This is the floor and front of a mower's electrical box, 300 a year, holding 15 kg of batteries and electronics on 35 degree slopes in rain. With x from the centreline, y astern and z up, a 50 wide frame tube supports the floor at z 295, y 535; frame brackets meet its front at y 440 by M8 bolts at x ±228 and ±288, z 384; end walls stand at x ±302, the door at y 616 opens above z 324 and has M5 screws at x 0 and ±270, z 312, and the lid's bend begins at z 562. The front passes M12 glands at (±282, 531), M16 at (±200, 340), (200, 376) and (200, 412), and an M8 clamp bolt at (0, 490); the floor passes M20 glands at (±262, 478) and M12 at (0, 571) and (0, 597), and takes M5 screws at x ±22, ±178, -218 and -282, y 574, and four 4.2 mm standoffs at (246 ±47, 552 ±53).

Water and battery weight both collect at the bottom, so I make front wall, floor and rear sill from one sheet. There is then no seam along the floor's long edges. The sheet is 2 mm DC01, laser-cut with all its holes and folded with a 2 mm inside radius.

The floor rests on the frame tube, so the sheet needs little stiffness of its own there. The four bolts in the front wall carry the front and keep the box from sliding or tipping. That wall rises to z 561, just under the lid's bend, and the sill stops at z 324, where the door opens.

The M5 nuts are clinched into 6.4 mm holes, because 2 mm sheet is too thin for a sound M5 thread. Gland holes are 0.3 mm over their threads. An 8 mm drain near each corner lets water out whichever way the machine leans, but not the last of it: the rear drains end 16 mm ahead of the sill, so with the nose up at 35 degrees as much as 11 mm of water stands against the sill until the machine levels. The end walls are welded on before powder coating.

The model, in CadQuery:

```python
"""Box body. Front wall, floor and sill in one."""

import cadquery as cq

SIDES = (1, -1)  # left, right
CLEARANCE = {3: 3.4, 4: 4.5, 5: 5.5, 6: 6.6, 8: 9, 10: 11, 12: 13}  # holes for screws
BEAM_X = 258
CROSS_TOP = 295
BOX_HALF = 302
BOX_FRONT = 440
BOX_BACK = 616
BOX_TOP = 569
BOX_T = 2
SILL = 324
LID_BEND = 5
BOX_BOLT_Z = 384
BOX_BOLTS = [s * BEAM_X + x for s in SIDES for x in (30, -30)]
DOOR_SCREWS = [(x, z) for z in (312, 450) for x in (-270, 0, 270)]
LEAD_GLAND = (282, 531)
CLAMP_BOLT_Z = 490
CLINCH_HOLE = {5: 6.4, 6: 8.7}
CONTROLLER_X, CONTROLLER_Y, CONTROLLER_SCREWS = 100, 574, (-78, 78)
CONTACTOR, CONTACTOR_SCREWS = (-250, 574), (-32, 32)
FLOOR_NUTS = [(s * CONTROLLER_X + x, CONTROLLER_Y) for s in SIDES for x in CONTROLLER_SCREWS] + [(CONTACTOR[0] + x, CONTACTOR[1]) for x in CONTACTOR_SCREWS]
MOTOR_GLAND, BRAKE_GLANDS = (262, 478), (597, 571)  # in the floor
DRAINS, DRAIN_D = [(s * (BOX_HALF - 8), y) for s in SIDES for y in (452, 594)], 8  # one in each corner, for any slope
ENGINE_GLANDS = {"earth": (200, 340), "starter": (200, 376), "ignition": (200, 412), "generator": (-200, 340)}  # in the front wall
BOARD = (246, 552)
BOARD_SIZE = (104, 116)
BOARD_HOLES = [(u * (BOARD_SIZE[0] / 2 - 5), v * (BOARD_SIZE[1] / 2 - 5)) for u in SIDES for v in SIDES]

front, floor, back = BOX_FRONT + BOX_T / 2, CROSS_TOP + BOX_T / 2, BOX_BACK - BOX_T / 2
in_front = [(x, BOX_BOLT_Z, CLEARANCE[8]) for x in BOX_BOLTS] + [(s * LEAD_GLAND[0], LEAD_GLAND[1], 12.3) for s in SIDES] + [(0, CLAMP_BOLT_Z, CLEARANCE[8])]
in_front += [(*p, 16.3) for p in ENGINE_GLANDS.values()]
in_floor = [(s * MOTOR_GLAND[0], MOTOR_GLAND[1], 20.3) for s in SIDES] + [(x, y, CLINCH_HOLE[5]) for x, y in FLOOR_NUTS] + [(BOARD[0] + u, BOARD[1] + v, 4.2) for u, v in BOARD_HOLES]
in_floor += [(*p, DRAIN_D) for p in DRAINS] + [(0, y, 12.3) for y in BRAKE_GLANDS]

r_in, r_out = BOX_T, 2 * BOX_T  # of the bends
wall_top = BOX_TOP - BOX_T - LID_BEND - 1
part = (
    cq.Workplane("YZ")
    .moveTo(BOX_FRONT, wall_top)
    .lineTo(BOX_FRONT, CROSS_TOP + r_out)
    .tangentArcPoint((r_out, -r_out))
    .lineTo(BOX_BACK - r_out, CROSS_TOP)
    .tangentArcPoint((r_out, r_out))
    .lineTo(BOX_BACK, SILL)
    .lineTo(BOX_BACK - BOX_T, SILL)
    .lineTo(BOX_BACK - BOX_T, CROSS_TOP + r_out)
    .tangentArcPoint((-r_in, -r_in))
    .lineTo(BOX_FRONT + r_out, CROSS_TOP + BOX_T)
    .tangentArcPoint((-r_in, r_in))
    .lineTo(BOX_FRONT + BOX_T, wall_top)
    .close()
    .extrude(BOX_HALF, both=True)
)

for plane, origin, holes in (
    ("XZ", (0, front, 0), in_front),
    ("XY", (0, 0, floor), in_floor),
    ("XZ", (0, back, 0), [(*p, CLINCH_HOLE[5]) for p in DOOR_SCREWS[:3]]),
):
    punches = cq.Workplane(plane, origin=origin)
    for u, v, d in holes:
        punches = punches.moveTo(u, v).circle(d / 2)
    part = part.cut(punches.extrude(BOX_T, both=True))

result = part
```
